- Ties a drone wing's two tube spars to the screws that hold the pod, or to those that hold a boom. Two are used at the pod and two at the booms: 160 a year.
- Datum: main spar axis; aft and up are positive.
- Main spar 34 mm; rear spar 12 mm at 137 aft, 3 down. The fitting must not slide along them.
- Vertical M6 screws: pod at -53 and +94, boom at -32 and +117. They pull up bosses of 14 mm diameter whose seats lie 13 below the datum.
- Cables of up to 7 mm cross it in a row 3.5 down, from 27 to 81 aft.
- Skins' inner faces at the main spar: 19.8 above, 20.6 below.
- Loads at 3.5 g: pod screws 600 N down in front, 190 N up behind. Boom screws, one rotor at full thrust: 635 N up, 505 N down.

Both positions use the same spars, so one fitting drilled for all four screws serves both. I mill it from 6061-T6 plate, 16 mm wide; a casting mould wouldn't pay at 160 a year.

The bar is 19 mm high and sits on the bosses. Round the main spar it swells to a hub 38 mm deep, which leaves 0.8 mm under the upper skin. Straight flanks lead the bending round the bore, where 1.95 mm of metal remains above and below: 600 N x 53 mm / 1,068 mm³ = 30 MPa.

The cables take a 56 x 11 mm slot at mid-height, between two 4 mm strips. This is the weakest place. At the pod, with the rear spar balancing the screws, bending of 28 N m gives 29 MPa in the strips and 173 N of shear adds 47, so about 76 MPa against a yield of 276. On sharp rims the cables can chafe through, so both rims of the slot are rounded to 1 mm.

Bores are 0.1 mm over the spars for glue, with 0.5 mm lead-in chamfers. A 3 mm pin from above, in a 3.1 mm hole, sets the fitting's place on the rear spar.

The model, in build123d:

```python
"""Wing fitting. Ties both spars to the screws of the pod, or of a boom.

x runs aft, y up and z along the spars. The main spar's axis, the brief's datum, stands at x = 141, y = 11.
Sizes named Y are places along x; heights named Z are counted from 235 below y = 0.
"""

from build123d import *

GLUE = 0.1  # by which a bore's diameter exceeds its spar's
LEAD_IN = 0.5  # chamfer where a tube enters a machined bore
WING_Z = 235  # chord plane
SPAR_Y = 141
SPAR_Z = 246
SPAR_D = 34
REAR_Y = 278
REAR_Z = 243
REAR_D = 12
HARNESS_Y, HARNESS_Z, HARNESS_SLOT = 194, 242.5, (56, 11)  # the cables' way along the wing
HARNESS_RIM = 1  # radius of the slot's rims, so that the cables don't chafe
POD_SCREW_Y = (88, 235)
BOOM_SCREW_Y = (109, 258)
FITTING_WIDTH = 16
FITTING_Z = (233, 252)
FITTING_FRONT = 78
FITTING_HUB = (13, 19, 23)  # round the spar: half its crown, half its depth, and half its length where its flanks meet the bar
LOCATING_HOLE = 3.1
ACROSS = Plane.XZ.location  # turns a drilled hole upright, along y


def pierce(holes, depth=5):
    """Drills the piece in hand: holes are (place, diameter), each square to its place."""
    for at, d in holes:
        with Locations(at):
            Cylinder(d / 2, 2 * depth, mode=Mode.SUBTRACT)


def holes(*groups):
    """Cuts round holes in the sketch in hand: each group is a diameter and its places."""
    for d, places in groups:
        with Locations(*places):
            Circle(d / 2, mode=Mode.SUBTRACT)


SPAR_AT = (SPAR_Y, SPAR_Z - WING_Z)
REAR_AT = (REAR_Y, REAR_Z - WING_Z)


def fitting_hub():
    """Its straight flanks lead the bar's bending round the spar."""
    (crown, half, foot), (y, z) = FITTING_HUB, SPAR_AT
    flanks = [(crown, z - half), *((foot, edge - WING_Z) for edge in FITTING_Z), (crown, z + half)]
    with BuildSketch() as hub:
        Polygon(*[(y + out, up) for out, up in flanks], *[(y - out, up) for out, up in flanks[::-1]], align=None)
    return hub.sketch


def fitting_outline():
    with BuildSketch() as side:
        with Locations((FITTING_FRONT, FITTING_Z[0] - WING_Z)):
            Rectangle(REAR_Y + 10 - FITTING_FRONT, FITTING_Z[1] - FITTING_Z[0], align=Align.MIN)
        fillet(side.vertices().group_by(Axis.X)[-1], 8)
        fillet(side.vertices().group_by(Axis.X)[0], 2)
        add(fitting_hub())
        fillet([v for v in side.vertices() if abs(v.X - SPAR_Y) < FITTING_HUB[2] + 1], 4.5)
        holes((SPAR_D + GLUE, [SPAR_AT]), (REAR_D + GLUE, [REAR_AT]))
        with Locations((HARNESS_Y, HARNESS_Z - WING_Z)):
            SlotOverall(*HARNESS_SLOT, mode=Mode.SUBTRACT)
    return side.sketch


with BuildPart() as fitting:
    extrude(fitting_outline(), amount=FITTING_WIDTH / 2, both=True)
    chamfer([edge for edge in fitting.edges().filter_by(GeomType.CIRCLE) if edge.is_closed], LEAD_IN)
    rims = [wire for face in fitting.faces().filter_by(Axis.Z) for wire in face.inner_wires()]
    fillet([edge for rim in rims for edge in rim.edges() if not edge.is_closed], HARNESS_RIM)  # the slot's alone: the bores' are closed circles
    pierce([(Pos(y, 0, 0) * ACROSS, 6.6) for y in POD_SCREW_Y + BOOM_SCREW_Y], 30)
    pierce([(Pos(REAR_Y, FITTING_Z[1] - WING_Z, 0) * ACROSS, LOCATING_HOLE)])

result = fitting.part
```
